Three temperature sensors lie against the end turns of a 600 V motor winding, and their wires go to low-voltage inputs of the drive. We want a second layer of insulation between the two, besides the wires' own.

Take the motor's centre and its working face as datum. The end turns of six coils form a broken wall 61.1 mm out from the centre, spanning 84 mm to either side. The coils' outer corners are rounded, and the wall is flat only to 75.6 mm. The sensors are 2 mm thick and lie 7.5 mm up; a 1 mm return wire runs 4 mm up. Sleeved joints of the winding begin 10.5 mm up.

Outside all this, resin ends 65 mm from the centre, so every tenth counts. The part must stay in place by itself until the resin is cast, and let heat through. One a motor, 1,000 a year.

A strip of self-adhesive aramid paper does this: it sticks to the end turns, holds until the resin is cast, and bears the winding's heat. It is cut on a steel-rule die, which is cheap enough for 1,000 a year.

At 0.4 mm thick it leaves the 2 mm sensors 65 - 61.1 - 0.4 - 2 = 1.5 mm of resin outside. A thicker strip would take that cover away and slow the sensors.

The strip is 8 mm high and sits from 2 to 10 mm up. That gives 1.5 mm of paper above the sensors and 1.5 mm below the return wire, and still clears the joints by 0.5 mm.

Its length of 166 mm reaches 83 mm to either side, past the flat wall. Where it ends, the outer coil has already curved about 4 mm away from it. One strip bridges all six coils, so there are no joints between pieces for a wire to slip into.

The part in OpenSCAD (millimetres):

```openscad
// Sensor barrier.
//
// The origin is the middle of the lower edge, on the face that sticks to the end turns:
// 61.1 mm out from the motor's centre and 2 mm up from its working face. -Y points outward, Z up.

$fn = 96;

BARRIER_L = 166;
BARRIER_H = 8;
BARRIER_T = 0.4;

module barrier() {
    translate([-BARRIER_L / 2, -BARRIER_T, 0])
        cube([BARRIER_L, BARRIER_T, BARRIER_H]);
}

barrier();
```
